We need the body of an RJ45 jack. It guides the plug, fits the panel and takes an insert from behind. Datum: x back from the face, y from mid-plane, z up from the underside.

- Plug: opening 11.9x6.8, floor z 8.3. Latch slots above it, 6.3x1.5 and 4.06x2.9. Catch x 2.4, stop x 8.5.
- Panel: opening 14.7x19.3, upper edge z 19, wall 1.5-2.0 thick from x 8.1. Face 14.5x16.
- Insert: 13.3 wide, x 12.8-28.4, underside z 2.9 (3.04 in front). Side barbs 0.7 proud, x 19.8-22, z 5.8-8.4. Ledges overhang at z 9.5.
- Board neck: 12.1 wide, underside z 4.6, from x 6.3. Carrier on it: 12.4 wide, top z 7.2.
- Latch below: 9.2 wide, rising to z 3.
- Eight spring arms: 0.45 wide, pitch 1.02, rising 23° to x 11.2, z 11.04. Keep them apart.

Plug and cable each pull 50 N. V-0, 2,000,000 yearly.

Everything enters along x, from the front or the rear, so the housing is an injection moulding in ABS V0 that opens along that axis, with 0.5° draft. Slides form the ramp and the side windows.

- **Plug:** the latch slots leave two shoulders 1.12 wide. They carry 50 / (2 x 2.4 x 2.4) = 4 MPa in shear.
- **Panel:** a fixed ramp 1.1 high ends at x 8.1 and the ears start at x 10.3, so a 2.0 wall fits with 0.2 to spare. Keels with their underside at z 0 limit sinking in the opening to 0.3.
- **Insert:** the side walls are 1.4 thick at the rear and stop at z 9.5, under the ledges. Windows of 2.4 x 2.8 take the barbs, which overlap the walls by 0.55: 50 / (2 x 0.55 x 2.6) = 17 MPa.
- **Arms:** comb slots 0.58 wide flare to 0.8, so a returning arm finds its place.
- **Latch:** the gap for it is 9.8 at its narrowest.

CAD program (CadQuery, mm):

```python
"""Housing."""

import cadquery as cq
from math import cos, radians, sin, tan

DRAFT, PLAY, LAND, EDGE_R = 0.5, 0.1, 0.4, 0.25  # mould draft, play in fits, flat on a catch, eased edges
SLOPE = tan(radians(DRAFT))
NOSE_W, NOSE_H, NOSE_Z = 14.5, 16, 3  # keystone face
CATCH_X, PANEL = 8.1, 2.2  # keystone: room for a panel wall of up to 2 between the catches and the ears
RAMP_W, RAMP_L, RAMP_H = 7.8, 2.3, 1.1
EAR_X, FLANGE_X, TOP = CATCH_X + PANEL, 12.8, NOSE_Z + NOSE_H
GRIP_Z, GRIP_H, GRIP_DEPTH = 11.8, 12, 1.5
WIDTH, REAR, WINDOW_W = 16.5, 28.4, 12.6
WALL, SIDE_T, WALL_Z, WALL_TOP, ROOT_R = 0.9, 1.4, 2, 9.5, 0.8
SKIRT_X, SKIRT_LEAN, SKIRT_R, RAIL_Y, RAIL_Z = 16.8, 1, 0.8, 5.8, 2.9
KEEL_X, KEEL_IN, KEEL_OUT, KEEL_LEAN = 7.4, 4.9, 6, 0.9  # keystone: the rails run on to the edge of an opening 19.3 high
JACK_W, JACK_H, JACK_Z = 11.9, 6.8, 8.3  # RJ45 jack to IEC 60603-7
KEY_W, KEY_H, TAB_W, TAB_H = 6.3, 1.5, 4.06, 2.9  # RJ45 latch slots
PLUG_CATCH, PLUG_STOP = 2.4, 8.5  # RJ45 catch and stop, from the face
FACE_T, GUIDE, GUIDE_Y, SILL = 1.3, 1, 4.9, 0.6  # front wall, ledges, stops and sill that guide the plug
COMB_X, COMB_END, COMB_Z, COMB_DEPTH, COMB_SLOT, COMB_MOUTH = 10, 11.2, 12.4, 1.05, 0.58, 0.8
BARB_X = 22
BARB_L = 2.2
BARB_Z = 7.1
BARB_H = 2.6
BOARD_X = 6.3
BOARD_Z = 4.6
HOOK_Z = -1.6
ROW_X = 20.8
PINS = 8
PITCH = 1.02
WIRE = 0.55
BEND_R, BEND_X, BEND_Z = 1 + WIRE / 2, 3.05, 5.9
ARM_ANGLE = 23
SHORT_X = 9.5
LONG_X = 11.3
RAKE = radians(ARM_ANGLE)
COMB_ROOF = BEND_Z + (BEND_R + WIRE / 2) / cos(RAKE) + (COMB_END - BEND_X) * tan(RAKE)
TAIL_AT = {pin: (SHORT_X if pin % 2 else LONG_X, (pin - (PINS + 1) / 2) * PITCH) for pin in range(1, PINS + 1)}


def band(start, end, width, low, high, taper):
    """A block along X, centred on Y, that narrows by the taper from start to end."""
    inset = 2 * abs(end - start) * tan(radians(taper))
    return (
        cq.Workplane("YZ", origin=(start, 0, (low + high) / 2))
        .rect(width, high - low)
        .workplane(offset=end - start)
        .rect(width - inset, high - low - inset)
        .loft(ruled=True)
    )


def both_sides(half):
    """The corners of an outline that is symmetric about the sketch's upright axis."""
    return half + [(-x, *rest) for x, *rest in half[::-1]]


def plug_room():
    """The RJ45 opening, from the face to the plug's stop and on to the comb."""
    roof = JACK_Z + JACK_H
    slots = cq.Workplane("XY", origin=(0, 0, roof))
    return (
        band(PLUG_STOP, 0, JACK_W, JACK_Z, roof, -DRAFT)
        .union(band(COMB_X, 0, 2 * (GUIDE_Y + PLAY), JACK_Z + 2 * PLAY, COMB_Z + PLAY, -DRAFT))
        .union(slots.box(PLUG_CATCH, KEY_W, KEY_H, centered=(False, True, False)))
        .union(slots.box(PLUG_CATCH, TAB_W, TAB_H, centered=(False, True, False)))
    )


def insert_room():
    """The housing's hollow, open to the rear."""
    roof, floor = JACK_Z + JACK_H, NOSE_Z + WALL
    room = band(FLANGE_X, FACE_T, WINDOW_W, floor, TOP - WALL, DRAFT)

    # Plug guides: a channel on each side, closed by the stop. The carrier slides under them
    guide_end = PLUG_STOP + GUIDE
    guides = (
        band(guide_end, 0, WIDTH, JACK_Z - GUIDE, roof + GUIDE, -DRAFT)
        .cut(band(guide_end, 0, 2 * GUIDE_Y, floor, roof - GUIDE, DRAFT))
        .cut(band(guide_end, 0, KEY_W + 2 * PLAY, floor, TOP, DRAFT))
    )
    room = room.cut(guides)

    # Ledges for the board, each with a lead-in
    ledge = (
        cq.Workplane("XZ", origin=(0, -GUIDE_Y, 0))
        .polyline([
            (0, floor),
            (FLANGE_X, floor),
            (COMB_END, BOARD_Z - (COMB_END - BOARD_X) * SLOPE),
            (0, BOARD_Z + BOARD_X * SLOPE),
        ])
        .close()
        .extrude(WIDTH)
    )
    room = room.cut(ledge).cut(ledge.mirror("XZ"))

    # Comb: a bar that preloads the contacts, with tapered ribs that slope as their arms do
    bar = cq.Workplane("XY", origin=(PLUG_STOP, 0, COMB_ROOF)).box(
        COMB_END - PLUG_STOP, WIDTH, COMB_Z - COMB_ROOF, centered=(False, True, False)
    )
    slot = both_sides([(-COMB_MOUTH / 2, -COMB_DEPTH), (-COMB_SLOT / 2, -WIRE), (-COMB_SLOT / 2, 0)])
    outline = [(-WIDTH / 2, COMB_Z), (-WIDTH / 2, COMB_ROOF - COMB_DEPTH)]
    for _, y in TAIL_AT.values():
        outline += [(y + dy, COMB_ROOF + dz) for dy, dz in slot]
    outline += [(WIDTH / 2, COMB_ROOF - COMB_DEPTH), (WIDTH / 2, COMB_Z)]
    wire = cq.Wire.makePolygon([cq.Vector(COMB_END, y, z) for y, z in outline], close=True)
    ribs = cq.Solid.extrudeLinear(
        cq.Face.makeFromWires(wire),
        cq.Vector(cos(RAKE), 0, sin(RAKE)) * (PLUG_STOP - COMB_END),
    )
    room = room.cut(bar).cut(cq.Workplane(obj=ribs))

    # The mouth's frame: the plug's catch above, a sill over the hairpins below
    frame = (
        cq.Workplane("XZ", origin=(0, GUIDE_Y, 0))
        .polyline([(FACE_T, JACK_Z - 2 * SILL), (PLUG_CATCH, JACK_Z - SILL), (PLUG_CATCH, TOP), (FACE_T, TOP)])
        .close()
        .extrude(2 * GUIDE_Y)
    )
    room = room.cut(frame)

    # Tray
    return room.union(band(REAR, FLANGE_X, WIDTH - 2 * SIDE_T, RAIL_Z, TOP + WALL, DRAFT))


def latch_room():
    """The gap between the rails, narrowest under the flange."""
    front = KEEL_IN + FLANGE_X * SLOPE
    return (
        cq.Workplane("XY", origin=(0, 0, HOOK_Z))
        .polyline([
            (0, front), (FLANGE_X, KEEL_IN), (REAR, RAIL_Y),
            (REAR, -RAIL_Y), (FLANGE_X, -KEEL_IN), (0, -front),
        ])
        .close()
        .extrude(NOSE_Z + WALL / 2 - HOOK_Z)
    )


def nose():
    front, back = CATCH_X / 2 * SLOPE, (FLANGE_X - CATCH_X / 2) * SLOPE
    plan = (
        cq.Workplane("XY")
        .polyline([
            (0, -NOSE_W / 2 + front), (FLANGE_X, -NOSE_W / 2 - back),
            (FLANGE_X, NOSE_W / 2 + back), (0, NOSE_W / 2 - front),
        ])
        .close()
        .extrude(TOP)
    )
    side = (
        cq.Workplane("XZ", origin=(0, NOSE_W, 0))
        .polyline([(0, NOSE_Z + front), (FLANGE_X, NOSE_Z - back), (FLANGE_X, TOP), (0, TOP)])
        .close()
        .extrude(2 * NOSE_W)
    )
    return plan.intersect(side).edges("not >X").fillet(EDGE_R)


# Ears with their finger hollows, side walls and skirts
upper, lower = (EAR_X, GRIP_Z + GRIP_H / 2), (EAR_X, GRIP_Z - GRIP_H / 2)
housing = (
    cq.Workplane("XZ", origin=(0, WIDTH / 2, 0))
    .polyline([
        lower, (EAR_X, WALL_Z), (SKIRT_X, WALL_Z), (SKIRT_X + SKIRT_LEAN, 0), (REAR, 0),
        (REAR, WALL_TOP), (FLANGE_X, WALL_TOP), (FLANGE_X, TOP), (EAR_X, TOP), upper,
    ])
    .threePointArc((EAR_X + GRIP_DEPTH, GRIP_Z), lower)
    .close()
    .extrude(WIDTH)
)
housing = housing.edges("|Y and <Z").fillet(SKIRT_R)
housing = housing.edges(cq.selectors.NearestToPointSelector((FLANGE_X, 0, WALL_TOP))).fillet(ROOT_R)
housing = housing.faces("<Y or >Y").edges().fillet(EDGE_R)

# Keels: they stiffen the walls and stand on the panel's edge, beside the latch
keels = (
    cq.Workplane("YZ", origin=(KEEL_X, 0, 0))
    .polyline(both_sides([(KEEL_OUT, 0), (KEEL_OUT + KEEL_LEAN, NOSE_Z)]))
    .close()
    .extrude(ROW_X - KEEL_X)
    .faces("<X")
    .edges("<Z")
    .chamfer(CATCH_X - KEEL_X)
)
housing = housing.union(keels).cut(latch_room()).union(nose())

# Fixed ramp
ramp = (
    cq.Workplane("XZ", origin=(0, RAMP_W / 2, 0))
    .polyline([(CATCH_X - RAMP_L, TOP), (CATCH_X, TOP), (CATCH_X, TOP + RAMP_H), (CATCH_X - LAND, TOP + RAMP_H)])
    .close()
    .extrude(RAMP_W)
)
housing = housing.union(ramp).cut(plug_room()).cut(insert_room())

# Catch windows
windows = cq.Workplane("XY", origin=(BARB_X - BARB_L / 2, 0, BARB_Z)).box(
    BARB_L + 2 * PLAY, 2 * WIDTH, BARB_H + 2 * PLAY
)
housing = housing.cut(windows)

result = housing
```
